Design the left-handed propeller of a twin-thruster survey boat; its right-handed partner cancels its torque. It must push ahead and astern alike, at up to 3,000 rpm in sea water, on a motor that gives 0.2 N·m continuously and 0.28 at peak. Allow for 45 N of thrust. Datum is the flat rear face of the rotor, which has two M3 threads 10 mm either side of the axis. The rotor is 35 mm across and reaches 21.7 mm forward. A fixed 40 mm hub ends 23.2 mm forward, its arms cross the duct and sweep back to 17.5 mm forward, a fixed 40 mm tail cone begins 4 mm aft, and struts cross the duct from 6.8 mm aft. The duct's throat is 78 mm across. We build 40 boats a year, with one of these on each.

Twisted blades on a thin sleeve would need a costly mould; at 40 a year they are sintered in PA12, which sea water doesn't corrode.

The hub is a 40 mm sleeve, flush with the fixed bodies and 1 mm clear of each. Its 35.6 mm bore slips over the rotor, and a 3 mm end wall takes two countersunk M3 screws.

Three blades reach 76 mm, which leaves 1 mm to the throat. Their sections are symmetrical fore and aft, for equal work both ways. The pitch is 76 mm, estimated to take 0.24 N·m for 30 N at 3,000 rpm. That is above the continuous torque, so the steady thrust is about 25 N; both are to be tested.

Blades thin from about 3.2 mm at the hub to 2 at the tip. At the root, 15 N a blade × 9 mm gives about 6 N/mm².

CAD program (CadQuery, mm):

```python
"""Left propeller. z is the axis and runs aft; the rotor's rear face lies at z = 37.2."""

import math
import cadquery as cq

HUB_D = 40
TUBE_L = 30
BUSH_FLANGE_T = 1
END_FLOAT = 0.2
ROTOR_D = 35
BELL_Z = TUBE_L + BUSH_FLANGE_T + END_FLOAT
BELL_L = 6
BELL_SCREW_R = 10
PROP_D, PROP_PITCH, PROP_Z, PROP_FROM, PROP_END_T, BLADES = 76, 76, 31.5, 15, 3, 3
BLADE_ROWS = [(15, 22, 3.4), (23, 29, 3), (31, 33, 2.4), (39, 24, 2)]  # radius, chord, thickness
CLEARANCE = {2.5: 2.9, 3: 3.4, 4: 4.5, 5: 5.5}
SINK_D = 6.72  # for a countersunk M3
SIDES = (-1, 1)


def foil(plane, chord, thick, edge=1.0):
    """A streamlined section along x, with both edges rounded."""
    x = chord / 2 - edge
    return (
        cq.Workplane(plane)
        .moveTo(-x, -edge)
        .threePointArc((0, -thick / 2), (x, -edge))
        .threePointArc((chord / 2, 0), (x, edge))
        .threePointArc((0, thick / 2), (-x, edge))
        .threePointArc((-chord / 2, 0), (-x, -edge))
        .close()
        .val()
    )


def make_right_propeller():
    """Its hub slips over the rotor and is screwed to the rotor's rear face."""
    seat = BELL_Z + BELL_L
    sections = [
        foil(cq.Plane((r, 0, PROP_Z), (0, 2 * math.pi * r, PROP_PITCH), (1, 0, 0)), chord, thick, 0.6)
        for r, chord, thick in BLADE_ROWS
    ]
    blade = cq.Workplane(obj=cq.Solid.makeLoft(sections)).intersect(
        cq.Workplane("XY").cylinder(4 * PROP_Z, PROP_D / 2)
    )

    propeller = (
        cq.Workplane("XY", origin=(0, 0, PROP_FROM))
        .circle(HUB_D / 2)
        .extrude(seat + PROP_END_T - PROP_FROM)
    )
    for i in range(BLADES):
        propeller = propeller.union(blade.rotate((0, 0, 0), (0, 0, 1), 60 + i * 360 / BLADES))

    rotor_space = cq.Workplane("XY").circle(ROTOR_D / 2 + 0.3).extrude(seat)
    return (
        propeller.cut(rotor_space)
        .faces("<Z")
        .edges(cq.selectors.RadiusNthSelector(0))
        .chamfer(0.5)
        .faces(">Z")
        .workplane(origin=(0, 0, 0))
        .pushPoints([(side * BELL_SCREW_R, 0) for side in SIDES])
        .cskHole(CLEARANCE[3], SINK_D, 90)
    )


result = make_right_propeller().mirror("XZ")
```
